Design the fixed base of a floor-mounted robot arm, 300 a year, for a workshop with coolant spray. Heights are from the floor, positions from the vertical first axis. Four M16 anchors on a 240 mm square hold it. A reducer's fixed carrier, with a 122 mm spigot, sits at 120 mm on twelve M8 screws on a 96 mm circle, put in from below; it brings up to 1,430 N m of tilt. A 64 mm tube flange, 4 mm thick with a gasket, is trapped under the carrier, and the harness rises through it. The turning gear case begins at 182 mm, and a 190 × 220 × 12 mm shaft seal closes the gap. A 162 × 144 mm connector panel with eight M4 screws and a gasket seats 158.4 mm behind the axis. A 198 mm floor plate, 2 mm thick on a foam gasket, closes the cable room from below; it lies sunk in the underside on six M4 screws on a 184 mm circle. A crash finger, 132.5 mm behind the axis, has a foot 74 × 20 mm standing at 117 mm on two M10 screws 54 mm apart. It is pushed sideways with 44 kN at about 190 mm.

The crash load decides the material. 44 kN acts some 50 mm above the finger's foot, and iron takes that in a compact casting; the base never moves, so its weight does no harm. It is sand-cast round one core that forms the cable room, the connector box and the reducer's well.

The drum is 240 mm across at the top, with walls of about 8 mm. A 14 mm deck crosses it and thickens to a boss under the carrier. At each end of the finger's pocket a solid block, 58 × 38 mm, ties the screw's seat to the box roof and the drum. The M10 threads end blind, so no water enters by them.

The foot is 20 mm thick. Tilt over a corner pulls one anchor with about 1,430 / 0.34 = 4.2 kN, and a crash pushes each sideways with about 44 × 0.13 / (4 × 0.17) = 8.4 kN. Machined edges on three sides let the base be set against stops. Carrier seat, tube recess and seal seat are all cut from above, which keeps them concentric. A drilled way lets old grease out at the side.

The part in CadQuery (millimetres):

```python
"""Base."""

import math
import cadquery as cq

DRAFT, STOCK = 1.5, 3  # of sand castings
LEAD_IN = 0.5  # at the mouth of every seat and on turned edges
SQUEEZED = 0.8
MARK = (2, 1)  # a drilled zero mark, across and deep: each joint has a pair, which line up at its zero
PITCH = {4: 0.7, 8: 1.25, 10: 1.5}
TAP_DRILL = {4: 3.3, 8: 6.8, 10: 8.5}
CLEARANCE = {8: 9}
COUNTERBORE = {8: 14}
DRILL_POINT, JIG_POINT = 140, 118

FOOT, FOOT_T, FOOT_R, ANCHOR_PITCH = 284, 20, 18, 240
DRUM_D, BASE_H, BASE_WALL = 240, 181, 8
BOX_W, BOX_H, BOX_BACK = 169, 152, -163.2
PANEL_T = 4
BOX_FACE = BOX_BACK + PANEL_T + SQUEEZED
PANEL_Z = 77
BOX_WINDOW = (138, 114)
SIDE_PAD = (170, 129, 85)  # long, from the axis, high
DECK_UNDER, DECK_TOP, DECK_BOSS, CARRIER_Z = 104, 118, 124, 120
FLOOR_OPENING = 166
FLOOR_D = 198
FLOOR_Z = 7
DATUM_FACE = (100, 3, 11)  # long, deep, high: the base is set against these
FOOT_NOTCH = (10, 92)  # wide, ahead of J1
ANCHOR_D = 18  # for M16
ANCHOR_SEAT = (16, 2)  # from the hole to the inner edges of its square seat, deep
PANEL_BOLTS = [(75 * i, 65 * j) for i in (-1, 0, 1) for j in (-1, 0, 1) if i or j]
EARTH_AT = (-60, 28)
DRUM_TAP_Y, DRUM_TAP_Z = 122, 95

J1_OUTPUT_D = 122
J1_SEAL = (190, 220, 12)
FINGER_X = -132.5
FINGER_T = 20
FINGER_FOOT, FINGER_FLOOR, FINGER_CORNER, FINGER_BOLTS = (74, 21), 117, 8, [(FINGER_X, y) for y in (-27, 27)]  # the foot's length and height
FINGER_WALL = 5
FINGER_BLOCK, FINGER_BLOCK_AT = (58, 38, 14), (-119, 32)  # a block round each end of its pocket ties the screw to roof and drum: long, wide, corners; its middle
FINGER_TAP_DEPTH = 17  # blind, so that no water gets into the box
DRAIN_AT, WAY_D = (0, 48), 5  # where old grease leaves the J1 reducer
DRAIN_Z = (DECK_UNDER + DECK_TOP) / 2
GUARD_BORE = 44
GUARD_FLANGE = (64, 4)
WELL_MOUTH = 214
FINGER_PLAY = 0.4

UPRIGHT = (True, True, False)


def spread(height):
    return (height + STOCK) * math.tan(math.radians(DRAFT))


def oblong(width, height, radius):
    return cq.Sketch().rect(width, height).vertices().fillet(radius)


def tapped(spots, size, depth, above=0, on=0):
    """Tapped holes at the points of a workplane whose normal goes into the metal.

    above: metal that stands over the face there; on: the tap's drill goes on so deep, as a way for grease.
    """
    core = TAP_DRILL[size] / 2
    drilled = on or depth + 3 * PITCH[size]
    tip = drilled + core / math.tan(math.radians(DRILL_POINT / 2))
    hole = (
        cq.Workplane("XZ")
        .polyline([(0, -above), (size / 2, -above), (size / 2, depth), (core, depth), (core, drilled), (0, tip)])
        .close()
        .revolve(360, (0, 0, 0), (0, 1, 0))
        .val()
    )
    return spots.eachpoint(lambda place: hole.moved(place), True)


def inside_corners(part):
    """The edges where two faces meet in a hollow corner."""
    solid = part.solids().val()
    faces = [(face, face.Edges()) for face in solid.Faces()]

    def hollow(edge):
        middle = edge.positionAt(0.5)
        normals = [face.normalAt(middle).normalized() for face, edges in faces if any(edge.isSame(e) for e in edges)]
        if normals[0].getAngle(normals[-1]) <= math.radians(15):
            return False
        return solid.isInside(middle + (normals[0] - normals[-1]).normalized() * 0.3)

    return part.edges().filter(hollow)


# The outside of the base as it is cast, parted under the foot
drum = cq.Workplane(origin=(0, 0, -STOCK)).circle(DRUM_D / 2 + spread(BASE_H)).extrude(BASE_H + 2 * STOCK, taper=DRAFT)
back = BOX_FACE - 1.5 - spread(BOX_H)
box = (
    cq.Workplane(origin=(-100, 0, -STOCK))
    .placeSketch(oblong(-2 * (back + 100), BOX_W + spread(BOX_H), 4))
    .extrude(BOX_H + STOCK, taper=DRAFT)
)
pad = (
    cq.Workplane(origin=(-8, 80, -STOCK))
    .placeSketch(oblong(SIDE_PAD[0], 2 * (SIDE_PAD[1] + 1 - 80), 42))
    .extrude(SIDE_PAD[2] + STOCK, taper=DRAFT)
    .faces(">Z")
    .edges()
    .fillet(4)
)
foot = (
    cq.Workplane(origin=(0, 0, -STOCK))
    .placeSketch(oblong(FOOT + 1, FOOT + 1, FOOT_R))
    .extrude(FOOT_T + STOCK, taper=DRAFT)
)
casting = drum.union(box.add(pad)).union(foot)
casting = (
    casting.faces("|Z")
    .filter(lambda f: abs(f.Center().z - FOOT_T) < 0.1)
    .edges("%CIRCLE")
    .filter(lambda e: e.radius() > 100)
    .fillet(5)
)
casting = inside_corners(casting).fillet(3)

# What the core leaves free: the cable room, the connector box and the reducer's well, with the walls round the J1 stop
r = DRUM_D / 2 - BASE_WALL
room = (
    cq.Workplane("YZ", origin=(BOX_FACE - 10, 0, PANEL_Z + 1))
    .box(*BOX_WINDOW, -70 - (BOX_FACE - 10), centered=UPRIGHT)
    .edges("|X")
    .fillet(10)
)
room = room.cut(cq.Workplane(origin=(0, 0, DECK_UNDER - 1)).circle((DRUM_D + 3) / 2).extrude(BASE_H - DECK_UNDER + 1))
room = room.cut(
    cq.Workplane(origin=(FINGER_X + FINGER_T / 2 - 0.5, 0, FINGER_FLOOR - FINGER_WALL))
    .box(
        2 * FINGER_T + 2 * FINGER_WALL,
        FINGER_FOOT[0] + 2 * FINGER_WALL + 1,
        BOX_H - FINGER_FLOOR + FINGER_WALL,
        centered=UPRIGHT,
    )
    .edges("|Z")
    .fillet(FINGER_CORNER + FINGER_WALL)
)
room = room.cut(
    cq.Workplane(origin=(0, 0, DECK_UNDER - 1))
    .pushPoints([(FINGER_BLOCK_AT[0], side * FINGER_BLOCK_AT[1]) for side in (1, -1)])
    .box(FINGER_BLOCK[0], FINGER_BLOCK[1], BOX_H - DECK_UNDER + 1, centered=UPRIGHT)
    .edges("|Z")
    .fillet(FINGER_BLOCK[2])
)
boss_h = FINGER_TAP_DEPTH + 3 * PITCH[10] + FINGER_WALL + 1
room = room.cut(
    cq.Workplane(origin=(0, 0, FINGER_FLOOR - boss_h))
    .pushPoints(FINGER_BOLTS)
    .circle(11)
    .extrude(boss_h)
    .faces("<Z")
    .edges()
    .fillet(6)
)

rooms = [
    (0, -STOCK),
    (FLOOR_OPENING / 2, -STOCK),
    (FLOOR_OPENING / 2, FOOT_T),
    (r + 4, FOOT_T),
    (r + 2, DECK_UNDER),
    (GUARD_BORE / 2 + 2, DECK_UNDER),
    (GUARD_BORE / 2 + 2, DECK_BOSS + STOCK),
    (68, DECK_BOSS + STOCK),
    (74, DECK_TOP),
    (r + 1, DECK_TOP),
    (r, 155),
    (WELL_MOUTH / 2, 165),
    (WELL_MOUTH / 2, BASE_H + STOCK),
    (0, BASE_H + STOCK),
]
profile = cq.Sketch().polygon(rooms + rooms[:1])
for k, radius in {3: 6, 4: 6, 8: 4, 9: 6}.items():
    profile.reset().vertices(cq.selectors.NearestToPointSelector((*rooms[k], 0))).fillet(radius)
profile.reset()
room = room.union(cq.Workplane("XZ").placeSketch(profile).revolve(360, (0, 0, 0), (0, 1, 0)))
room = room.cut(cq.Workplane("XZ", origin=(0, r - 3, DRUM_TAP_Z)).circle(10).extrude(-(DRUM_D / 2 - r + 3)))

base = casting.cut(room)

# Machined faces: under the foot, on top and at the back of the box
base = base.intersect(cq.Workplane(origin=(BOX_FACE, 0, 0)).box(400, 400, BASE_H, centered=(False, True, False)))

# Datum faces
long, deep, high = DATUM_FACE
datum = FOOT / 2 + 20 - deep
base = base.cut(cq.Workplane(origin=(datum, 0, 0)).box(40, long, high, centered=UPRIGHT).edges("|Z").fillet(8))
base = base.cut(
    cq.Workplane().pushPoints([(0, datum), (0, -datum)]).box(long, 40, high, centered=UPRIGHT).edges("|Z").fillet(8)
)

# Notch in the foot
base = base.cut(
    cq.Workplane(origin=(FOOT_NOTCH[1], FOOT / 2 - deep + FOOT_NOTCH[0], 0))
    .slot2D(2 * FOOT_NOTCH[0], FOOT_NOTCH[0], 90)
    .extrude(FOOT_T)
)

# Anchor holes and their seats
size = 60
seat_pitch = ANCHOR_PITCH - 2 * ANCHOR_SEAT[0] + size
base = base.cut(
    cq.Workplane(origin=(0, 0, FOOT_T - ANCHOR_SEAT[1]))
    .rarray(seat_pitch, seat_pitch, 2, 2)
    .box(size, size, ANCHOR_SEAT[1], centered=UPRIGHT)
    .edges("|Z")
    .fillet(8.5)
)
base = base.cut(cq.Workplane().rarray(ANCHOR_PITCH, ANCHOR_PITCH, 2, 2).circle(ANCHOR_D / 2).extrude(FOOT_T))

# The pocket of the J1 stop
base = base.cut(
    cq.Workplane(origin=(FINGER_X, 0, FINGER_FLOOR))
    .box(FINGER_T + 2 * FINGER_PLAY, FINGER_FOOT[0] + 2 * FINGER_PLAY, BASE_H - FINGER_FLOOR, centered=UPRIGHT)
    .edges("|Z")
    .fillet(FINGER_CORNER + FINGER_PLAY)
)
base = base.cut(
    tapped(
        cq.Workplane(cq.Plane((0, 0, FINGER_FLOOR), (1, 0, 0), (0, 0, -1))).pushPoints(FINGER_BOLTS),
        10,
        FINGER_TAP_DEPTH,
    )
)

# Floor recess and its screws
base = base.cut(cq.Workplane().circle((FLOOR_D + 2) / 2).extrude(FLOOR_Z))
base = base.cut(tapped(cq.Workplane(origin=(0, 0, FLOOR_Z)).polarArray(92, 30, 360, 6), 4, 8))

# Deck face, carrier seat and guard recess
carrier_r, guard_r = J1_OUTPUT_D / 2, (GUARD_FLANGE[0] + 0.2) / 2
guard_z = CARRIER_Z - GUARD_FLANGE[1] - SQUEEZED
base = base.cut(
    cq.Workplane("XZ")
    .polyline(
        [
            (0, DECK_BOSS + STOCK),
            (80, DECK_BOSS + STOCK),
            (80, DECK_BOSS),
            (carrier_r + LEAD_IN, DECK_BOSS),
            (carrier_r, DECK_BOSS - LEAD_IN),
            (carrier_r, CARRIER_Z),
            (guard_r, CARRIER_Z),
            (guard_r, guard_z),
            (0, guard_z),
        ]
    )
    .close()
    .revolve(360, (0, 0, 0), (0, 1, 0))
)

# Seal seat
seal_r, seal_z = J1_SEAL[1] / 2, BASE_H - J1_SEAL[2] - 1
base = base.cut(
    cq.Workplane("XZ")
    .polyline([(0, BASE_H), (seal_r + LEAD_IN, BASE_H), (seal_r, BASE_H - LEAD_IN), (seal_r, seal_z), (0, seal_z)])
    .close()
    .revolve(360, (0, 0, 0), (0, 1, 0))
)

# Carrier screws, from under the deck
carrier_bolts = cq.Workplane(origin=(0, 0, DECK_UNDER)).polarArray(48, 15, 360, 12)
base = base.cut(carrier_bolts.circle(CLEARANCE[8] / 2).extrude(CARRIER_Z - DECK_UNDER))
base = base.cut(carrier_bolts.circle(COUNTERBORE[8] / 2).extrude(2))

# Grease drain
base = base.cut(
    tapped(
        cq.Workplane("XZ", origin=(0, DRUM_TAP_Y, 0)).pushPoints([(0, DRAIN_Z)]),
        8,
        11,
        above=1,
        on=DRUM_TAP_Y - DRAIN_AT[1] + WAY_D / 2,
    )
)
way_depth = CARRIER_Z - DRAIN_Z
way_tip = way_depth + WAY_D / 2 / math.tan(math.radians(JIG_POINT / 2))
base = base.cut(
    cq.Workplane("XZ", origin=(*DRAIN_AT, CARRIER_Z))
    .polyline([(0, 0), (WAY_D / 2, 0), (WAY_D / 2, -way_depth), (0, -way_tip)])
    .close()
    .revolve(360, (0, 0, 0), (0, 1, 0))
)

# Earth point under the deck
earth = cq.Workplane(origin=(0, 0, DECK_UNDER)).pushPoints([EARTH_AT])
base = base.cut(earth.circle(9).extrude(2))
base = base.cut(tapped(earth, 4, 11))

# Panel screws
base = base.cut(tapped(cq.Workplane("YZ", origin=(BOX_FACE, 0, PANEL_Z)).pushPoints(PANEL_BOLTS), 4, 9))

# Earth point and fixings on the side pad, and the tap in the drum
base = base.cut(tapped(cq.Workplane("XZ", origin=(0, SIDE_PAD[1], 58)).rarray(70, 30, 2, 2), 4, 8, above=1))
base = base.cut(tapped(cq.Workplane("XZ", origin=(0, DRUM_TAP_Y, 0)).pushPoints([(0, DRUM_TAP_Z)]), 4, 5, above=1))

# Zero mark
mark_r, mark_depth = MARK[0] / 2, MARK[1]
mark_tip = mark_depth + mark_r / math.tan(math.radians(JIG_POINT / 2))
base = base.cut(
    cq.Workplane("XY", origin=(DRUM_D / 2, 0, BASE_H - 5))
    .polyline([(1, 0), (1, mark_r), (-mark_depth, mark_r), (-mark_tip, 0)])
    .close()
    .revolve(360, (0, 0, 0), (1, 0, 0))
)

result = base
```
